Where two pallets pass one above the other, hands must be kept from a chain idler on the bed wall beside them. From the idler's axis and the wall's face, the chain runs 57.9 mm above and below, is 16.1 mm high and lies 11.6 to 34.4 mm out; the pallets' sides come within 40 mm of the wall, one from 52.5 mm above the axis upward, the other from 52.5 mm below it downward, and each must pass with 10 mm to spare. The idler shifts 15 mm each way along the chain, its M16 bolt's head, 42 mm out, is tightened from the pallets' side, where the upper pallet's track runs 55 to 85 mm out and 12.5 to 37.5 mm above the axis, and at assembly a dog on the lower pallet rolls past 18 to 40 mm out, its top 37.9 mm below the axis; left and right sides mirror each other, 240 a year.

The guard has to stand in the slot between two moving pallets. That fixes its height: 105 mm between them, less 10 mm at each edge, leaves 85 mm. I cut it from 4 mm S235 by laser, bend it once and weld its short leg to the wall.

The leg stands 90 mm ahead of the axis, between the chain's two runs. The face lies 45 to 49 mm out, over 10 mm from the chain, and reaches 80 mm behind the axis.

A slot of 70 x 40 mm takes the head of the idler's bolt: 40 mm for the head with 8 mm all round, and 30 mm for the idler's travel. No socket would get onto a hexagon head there: the upper pallet's track passes in front with its underside 12.5 mm above the axis, and half of a 24 mm hexagon takes 12 mm of that. So I have asked the idler's designer for an M16 x 65 cap screw to ISO 4762, whose 14 mm hex key needs only 8.1 mm above the axis. Its head, 24 mm across and 16 mm high, ends 48 mm out, inside the slot and 7 mm short of the track.

At the leg both edges are notched 10 mm deep. The pallet's dog then rolls past with 5.4 mm to spare. Only one notch is needed on each side of the machine, but with both the shield can be turned over and used left or right.

The shield does not keep hands off by itself. Its edges end 7.3 mm short of the chain's runs, and the bolt's slot opens 30 mm from them. No fixed plate can close that, since a pallet passes 5.6 mm from the chain and needs 10 mm. Before the chain is driven, a fence must keep people out of reach of the idler, with a gate that stops the chain when it is opened. I have asked the loading station's designer for both: the fence 2 m high and at least 1.2 m from the idler, beyond an arm's reach of 0.85 m, and the gate at least 1.9 m from it. The brake stops the chain from 570 mm/s in about 110 mm, or 0.4 s, and I allow 0.2 s before that for the gate's switch, the relay and the brake to act, which must be measured on the first machine. In these 0.6 s a person at 1.6 m/s comes 0.96 m nearer, and the arm adds its 0.85 m.

The model, in build123d:

```python
"""Idler shield, drawn in its place on the machine: x runs forward along the bed and z up.
The idler's axis is at x = IDLER_X, z = SHAFT_Z, the wall's face at y = WALL_Y[0], and the pallets lie toward -y."""

from build123d import *

T = 2  # sheet of all covers, bent at an inside radius of T
BED_X = (-4736, -20)
WALL_Y = (915, 1100)
BAR_X = (-50, BED_X[1])
PALLET_H = 80
PALLET_Z = (690, 505)  # undersides: upper, lower
PITCH = 19.05
CHAIN_SPAN = 238.5  # pitches between the sprockets
WORM_H = 72
SHAFT_X = BAR_X[0] - WORM_H
SHAFT_Z = 637.5
IDLER_X = SHAFT_X - CHAIN_SPAN * PITCH
TAKE_UP = 15
PALLET_GAP = 10  # from a passing pallet to an idler's guard and shield
IDLER_SHIELD_X, IDLER_SHIELD_Y, IDLER_SHIELD_T = (BED_X[0] - 10, IDLER_X + 90), 866, 4
X, Y, Z = Vector(1, 0, 0), Vector(0, 1, 0), Vector(0, 0, 1)
ADD, CUT = Mode.ADD, Mode.SUBTRACT


def frame(origin, z_dir, x_dir=None):
    return Location(Plane(origin=origin, x_dir=x_dir, z_dir=z_dir))


def about(middle, size):
    return (middle - size / 2, middle + size / 2)


def block(xs, ys, zs, mode=ADD):
    with Locations((sum(xs) / 2, sum(ys) / 2, sum(zs) / 2)):
        Box(*(abs(b - a) for a, b in (xs, ys, zs)), mode=mode)


def plane_at(axis, at):
    """The sketch plane across an axis; its coordinates are (y, z), (x, z) or (x, y)."""
    return Plane.YZ.offset(at) if axis == X else Plane.XZ.offset(-at) if axis == Y else Plane.XY.offset(at)


def prism(axis, points, span, mode=ADD):
    """An outline extruded along an axis; a third number rounds that corner."""
    turn = sum(a[0] * b[1] - a[1] * b[0] for a, b in zip(points, [*points[1:], points[0]]))
    with BuildSketch(plane_at(axis, span[0])) as outline:
        Polygon(*[p[:2] for p in (points if turn > 0 else points[::-1])], align=None)
        for u, v, radius in (p for p in points if len(p) == 3):
            fillet(outline.vertices().sort_by_distance((u, v, 0))[0], radius)
    extrude(outline.sketch, amount=span[1] - span[0], dir=axis, mode=mode)


def bent(axis, points, span, t=T):
    """A strip with parallel bends: points run along one face, and the metal lies to their left. A third number is that bend's inside radius."""
    path = [Vector(*p[:2]) for p in points]
    ways = [(b - a).normalized() for a, b in zip(path, path[1:])]
    lefts = [Z.cross(way) for way in ways]
    face, back = [tuple(path[0])[:2]], [tuple(path[0] + lefts[0] * t)[:2]]
    for k in range(1, len(path) - 1):
        radius = points[k][2] if len(points[k]) == 3 else t
        outside = ways[k - 1].cross(ways[k]).Z > 0
        corner = path[k] + (lefts[k - 1] + lefts[k]) * (t / (1 + lefts[k - 1].dot(lefts[k])))
        face.append((path[k].X, path[k].Y, radius + t * outside))
        back.append((corner.X, corner.Y, radius + t * (not outside)))
    prism(axis, [*face, tuple(path[-1])[:2], tuple(path[-1] + lefts[-1] * t)[:2], *back[::-1]], span)


def slots(places, length, width, depth):
    with BuildSketch(*[Plane(p) for p in places]) as outline:
        SlotOverall(length, width)
    extrude(outline.sketch, amount=-depth, mode=CUT)


(x0, x1), y, edges = IDLER_SHIELD_X, IDLER_SHIELD_Y, (PALLET_Z[1] + PALLET_H + PALLET_GAP, PALLET_Z[0] - PALLET_GAP)
with BuildPart() as shield:  # leaves the wall between the chain's runs, and covers the idler's face between the pallets' levels
    bent(Z, [(x0, y), (x1, y), (x1, WALL_Y[0])], edges, IDLER_SHIELD_T)
    for z in edges:  # the lower pallet's dog passes under the leg at assembly; the other notch lets the shield be turned over
        block((x1 - 25, x1), (y, WALL_Y[0]), about(z, 2 * PALLET_GAP), CUT)
    slots([frame((IDLER_X, y, SHAFT_Z), -Y, X)], 40 + 2 * TAKE_UP, 40, IDLER_SHIELD_T)  # the head of the idler's cap screw stands in it, over its whole travel

result = shield.part
```
